Please design the arm that holds a small camera in front of a scanner's probe. Coordinates start on the plate under the carriage's middle: x along the scan, y to the rear, z up.

At the top it joins a stainless clip. The clip's front face lies at y = −27, from x = −9.5 to 12.5 and z = 125 to 141, and a 7 mm screw head sits on it at x = 0, z = 132. At the bottom it joins the camera's stainless sleeve, 16 mm wide and 23 mm long. The sleeve's rear end is centred at (−24, −92.5, 20), and it looks to the rear, 18° toward +x and 10° down. A clamp screw with a 7.5 mm boss stands on top of the sleeve, 9 mm from its rear end.

The camera gets bumped with 10 N and must keep its aim. Water splashes it. Two needed a year.

A bent rod reaches from clip to sleeve in one piece and needs no tooling for two a year. Stainless 304 welds to both neighbours and stands the water.

The bump sets the diameter. The sleeve's far end is 124 mm from the clip's lower edge, so 10 N gives up to 1,240 N mm. On a 4.5 mm rod that is 139 MPa. A 3.5 mm rod would see about 295 MPa and stay bent.

The top runs straight down the clip at x = −7, which leaves 1.25 mm to the screw's head and a length to weld. Three bends of 9 mm radius, twice the rod's diameter, then lead it forward and down. The last stretch comes straight down on the sleeve, 17 mm from its rear end, 2 mm clear of the clamp screw's boss. It lands 2 mm beside the sleeve's centre line, where a flat end would leave a gap of up to 1.2 mm over the round sleeve, too wide for a sound weld on a thin tube. So the rod is cut 1.5 mm longer there, and its end is filed to the sleeve's 8 mm radius.

The part in OpenSCAD (millimetres):

```openscad
// Camera stalk.

$fn = 96;

NUT_W = 50;
CLIP_T = 2;
STALK_D = 4.5;
STALK_BEND = 9;
STALK_X = -7;
STALK_LAST = 36;
SLEEVE_D = 16;
CAMERA_REAR = [-24, -92.5, 20];
CAMERA_YAW = 18;
CAMERA_DIP = 10;
STALK_AT = 17;
STALK_ASIDE = 2;
STALK_SPARE = 1.5;  // extra length at the lower end, for filing it to the sleeve
BEND_STEPS = 24;

function unit(v) = v / norm(v);

// v turned by angle a about the unit vector k
function turn(v, k, a) = v * cos(a) + cross(k, v) * sin(a) + k * (k * v) * (1 - cos(a));

// Camera frame: x up, y aside, z forward along the sleeve
function camera_point(p) =
    CAMERA_REAR + turn(turn([p[1], p[2], p[0]], [1, 0, 0], -CAMERA_DIP), [0, 0, 1], -CAMERA_YAW);

module at_camera() {
    translate(CAMERA_REAR)
        rotate([0, 0, -CAMERA_YAW])
            rotate([-CAMERA_DIP, 0, 0])
                rotate([0, -90, -90])
                    children();
}

STALK_Y = -NUT_W / 2 - CLIP_T - STALK_D / 2;
STALK_PATH = [
    [STALK_X, STALK_Y, 135],
    [STALK_X, STALK_Y, 118],
    [-2.5, -42, 79],
    for (up = [STALK_LAST, -STALK_SPARE])
        camera_point([SLEEVE_D / 2 + up, STALK_ASIDE, STALK_AT])
];

// Direction of each straight, and axis and angle of the bend before it
function way(i) = unit(STALK_PATH[i + 1] - STALK_PATH[i]);
function bend_axis(i) = unit(cross(way(i - 1), way(i)));
function bend_angle(i) = acos(way(i - 1) * way(i));

// A direction square to each straight, carried round the bends without twist
function side(i) = i == 0 ? [1, 0, 0] : turn(side(i - 1), bend_axis(i), bend_angle(i));

function ring(p, d, u) = [
    for (j = [0 : $fn - 1])
        let (a = 360 * j / $fn)
            p + STALK_D / 2 * (cos(a) * u + sin(a) * cross(d, u))
];

module stalk() {
    n = $fn;
    last = len(STALK_PATH) - 1;
    rings = [
        ring(STALK_PATH[0], way(0), side(0)),
        for (i = [1 : last - 1])
            let (
                d = way(i - 1),
                u = side(i - 1),
                k = bend_axis(i),
                a = bend_angle(i),
                inward = cross(k, d),
                centre = STALK_PATH[i] - d * STALK_BEND * tan(a / 2) + inward * STALK_BEND
            )
            for (s = [0 : BEND_STEPS])
                let (t = a * s / BEND_STEPS)
                    ring(centre - STALK_BEND * turn(inward, k, t), turn(d, k, t), turn(u, k, t)),
        ring(STALK_PATH[last], way(last - 1), side(last - 1))
    ];
    m = len(rings);

    polyhedron(
        points = [for (r = rings) for (p = r) p],
        faces = [
            [for (j = [0 : n - 1]) j],
            for (i = [0 : m - 2])
                for (j = [0 : n - 1])
                    let (q = (j + 1) % n)
                        [i * n + j, (i + 1) * n + j, (i + 1) * n + q, i * n + q],
            [for (j = [n - 1 : -1 : 0]) (m - 1) * n + j]
        ],
        convexity = 4
    );
}

difference() {
    stalk();
    // the lower end fits the round sleeve
    at_camera()
        translate([0, 0, STALK_AT])
            cylinder(d = SLEEVE_D, h = 2 * STALK_D, center = true, $fn = 192);
}
```
